- Holds the feet of a drone's two leg brackets together, so that a landing cannot spread them.
- Datum: aircraft centre, x across. The brackets' feet are flat, face down at one level, and have M4 threads at (±88, ±7) mm.
- The battery box's floor lies 2 mm above that level, between the feet.
- Hard landing: 140 N up on each skid, 205 mm out. The brackets turn about screws 50 mm out and 87 mm above the feet.
- Must come off to free the brackets.
- Wet surroundings; weight counts.
- 60 a year.

The landing load becomes plain tension: 140 N × 155 mm / 87 mm = 250 N. A flat strip across the feet takes that, and being flat it passes under the battery box without touching it.

It is laser-cut from 2 mm 6061 and anodised, 190 × 26 mm. The width leaves 3.75 mm of metal outside each 4.5 mm hole. Two holes at each end keep the brackets from twisting against each other.

Most of the middle does no work, so two slots of 68 × 14 mm take it out. Two 6 mm strips remain beside each slot: 250 N over 24 mm² is 10 MPa, far below what the metal bears. A 12 mm web between the slots joins the strips.

CAD program (build123d, mm):

```python
"""Leg tie. Joins the feet of the leg brackets under the battery, so that a landing cannot spread them."""

from build123d import *

CLEAR = {3: 3.4, 4: 4.5}
PLATE_T = 2
TIE_SCREW, TIE_W = (88, 7), 26
CUT = Mode.SUBTRACT


def both(x, *rest):
    return [(x, *rest), (-x, *rest)]


def four(x, y, *rest):
    return [(sx * x, sy * y, *rest) for sx, sy in ((1, 1), (-1, 1), (-1, -1), (1, -1))]


def flat_holes(spots, d):
    with Locations(*spots):
        Circle(d / 2, mode=CUT)


with BuildPart() as part:
    with BuildSketch():
        RectangleRounded(2 * TIE_SCREW[0] + 14, TIE_W, 4)
        flat_holes(four(*TIE_SCREW), CLEAR[4])
        with Locations(*both(40, 0)):
            SlotOverall(68, 14, mode=CUT)
    extrude(amount=PLATE_T)

result = part.part
```
